Four hinged frames spread soft webs at a robot's head; design the frame. 120 a year, in pool water.

Datum: hinge axis. u runs outward, v along the axis, w away from the catch.
- Lever cheeks fill v ±21 to ±27. Shoulder screws, 5 mm diameter and 6 mm long in the shoulder, stand on their outer faces.
- Each cheek has a tooth with its underside at w 0, from u 0 to 13: the frame must stop against it. It folds 40° the other way. There a heel on each cheek, reaching to u 12, must meet the frame at w -5 (u and w turn with the frame).
- A spring leg lies at v 11.9 and must be caught 20 mm from the hinge.
- The web and its backing lie against w 0. Their 2.2 mm screws are at u 67, v 0 and u 63, v ±41; their 2.4 mm pegs, 2 mm long, at u 108, v 0 and u 93.9, v ±57.4.

The catch pushes outward with 4 N at u 104, v 0.

The frame needs stiffness where the catch pushes and little else, so it is a fan of three ribs on a cross bar. The side ribs spread by 28° through the given screw and peg positions. Each rib is 9 × 4 mm. At the bar's edge the middle one sees 4 × 67 / 24 = 11 MPa, which sintered PA12 carries. It is built with the ribs in the layers, so bending doesn't pull the layers apart.

Two lugs, 5.3 mm thick, stand outside the lever's cheeks and turn on the screws' shoulders in 5.3 mm holes. Inside each lug a ledge reaches in front of the cheek and meets the tooth at w 0, so the closing load goes straight into the lever. The ledge's underside, at w -5, lands on the heel at the end of the fold.

A 4 mm peg with a 6.5 mm head holds the spring's leg and keeps it from slipping off.

Only the middle rib's holes are close (2.5 and 2.7 mm) and locate the backing. Those of the side ribs are 2.8 and 3.4 mm, for the scatter of printed distances.

CAD program (CadQuery, mm):

```python
"""Petal. Its origin is on the hinge axis; x is -u, y is v and z is w."""

from math import acos, cos, degrees, radians, sin
import cadquery as cq

PLAY = 0.3
WIDE_PLAY = 1  # round a printed peg far from the one that locates, for the scatter of their distance
SMALL_CLEAR = 2.5
SMALL_COARSE = 2.8
PEG_D = 2.4
LONG_ANGLE = 43
LEVER_IN = 21
LUG_IN = 27.5
LUG_OUT = 32.8
PIVOT_SCREW_D = 5
PETAL_TILT, RIB_W, RIB_T, RIB_L, SIDE_RIB_L, RIB_SPREAD = 5, 9, 4, 115, 76, 28
BAR_FROM, BAR_TO, SIDE_RIB_ROOT, RIB_SCREW = 27, 37, (33, 25), 34
SPRING_WIRE = 1
SPRING_R = 4.5
SPRING_TURNS = 5
SPRING_PITCH = 1.2
SPRING_PEG_AT, SPRING_PEG_D, PEG_HEAD_D, PEG_HEAD_T, PEG_ROOM = 20, 4, 6.5, 1.2, 1.3  # each leg lies behind its peg's head
SPRING_Y = 18.2


def polar(r, angle):
    return r * cos(radians(angle)), r * sin(radians(angle))


SPRING_LEAN = degrees(acos(-(SPRING_R + SPRING_WIRE / 2 + SPRING_PEG_D / 2) / SPRING_PEG_AT)) - 90
SPRING_WRAP = 360 * SPRING_TURNS + LONG_ANGLE + PETAL_TILT + 2 * SPRING_LEAN
SPRING_L = SPRING_PITCH * SPRING_WRAP / 360


def boss(d, start, end):
    """A cylinder from point to point."""
    way = cq.Vector(*end) - cq.Vector(*start)
    return cq.Workplane(obj=cq.Solid.makeCylinder(d / 2, way.Length, cq.Vector(*start), way))


def hole(d, x, y, depth, lead=0):
    """The tool for a hole up from z = 0, with a lead-in chamfer at its start."""
    tool = boss(d, (x, y, 0), (x, y, depth))
    if lead:
        tool = tool.union(cq.Workplane(obj=cq.Solid.makeCone(d / 2 + lead, d / 2, lead, cq.Vector(x, y, 0))))
    return tool


def spring_peg(x, z, leg):
    """A peg with a head, for the spring's leg that lies at y = leg."""
    peg = boss(SPRING_PEG_D, (x, LEVER_IN, z), (x, leg - PEG_ROOM, z))
    return peg.union(boss(PEG_HEAD_D, (x, leg - PEG_ROOM, z), (x, leg - PEG_ROOM - PEG_HEAD_T, z)))


def rib_line(s, at):
    """The point that far from the root of the middle rib (0) or a side rib (-1, 1); the petal points to -x."""
    du, dy = polar(at, s * RIB_SPREAD)
    return -SIDE_RIB_ROOT[0] - du, s * SIDE_RIB_ROOT[1] + dy


RIB_ENDS = {-1: SIDE_RIB_L, 0: RIB_L - SIDE_RIB_ROOT[0], 1: SIDE_RIB_L}
RIB_SCREWS = [rib_line(s, RIB_SCREW) for s in RIB_ENDS]
RIB_PEGS = [rib_line(s, end - 7) for s, end in RIB_ENDS.items()]


def rib(s, start, end, width):
    return (
        cq.Workplane("XY")
        .box(end - start, width, RIB_T, centered=(True, True, False))
        .edges("|Z")
        .fillet(2)
        .rotate((0, 0, 0), (0, 0, 1), -s * RIB_SPREAD)
        .translate((*rib_line(s, (start + end) / 2), 0))
    )


petal = (
    cq.Workplane("XY")
    .box(BAR_TO - BAR_FROM, 2 * SIDE_RIB_ROOT[1] + 4, RIB_T, centered=(True, True, False))
    .translate((-(BAR_FROM + BAR_TO) / 2, 0, 0))
)
for s, end in RIB_ENDS.items():
    petal = petal.union(rib(s, -3, end, RIB_W))
petal = petal.edges("|Z").filter(lambda e: abs(e.Center().x + BAR_TO) < 0.01).fillet(4)

for s in (-1, 1):
    lug_t = (LUG_OUT - LUG_IN) / 2
    lug = (
        cq.Workplane("XZ", origin=(0, s * (LUG_IN + LUG_OUT) / 2, 0))
        .polyline([(0, -5), (0, 5), (-BAR_FROM, 5), (-BAR_TO + 1, RIB_T - 0.5), (-BAR_TO + 1, -1), (-BAR_FROM, -5)])
        .close()
        .extrude(lug_t, both=True)
        .moveTo(0, 0)
        .circle(8.5)
        .extrude(lug_t, both=True)
        .moveTo(0, 0)
        .circle((PIVOT_SCREW_D + PLAY) / 2)
        .extrude(lug_t, both=True, combine="cut")
    )
    ledge = (  # the ledge that meets the lever's tooth
        cq.Workplane("XZ", origin=(0, s * (LEVER_IN + LUG_IN) / 2, 0))
        .polyline([(-9, -5), (-9, 0), (-14.3, 0), (-14.3, 5), (-BAR_FROM, 5), (-BAR_TO + 1, RIB_T - 0.5), (-BAR_TO + 1, -1), (-BAR_FROM, -5)])
        .close()
        .extrude((LUG_IN - LEVER_IN) / 2, both=True)
    )
    petal = petal.union(lug).union(ledge)
    petal = petal.union(boss(9, (-SPRING_PEG_AT, s * LUG_OUT, 0), (-SPRING_PEG_AT, s * (LUG_OUT + 4), 0)))
petal = petal.union(spring_peg(-SPRING_PEG_AT, 0, SPRING_Y - SPRING_L))

for x, y in RIB_SCREWS:  # the middle rib's screw and peg locate the backing; those of the side ribs have room
    petal = petal.cut(hole(SMALL_COARSE if y else SMALL_CLEAR, x, y, RIB_T))
for x, y in RIB_PEGS:
    petal = petal.cut(hole(PEG_D + (WIDE_PLAY if y else PLAY), x, y, 2.5, 0.3))

result = petal
```
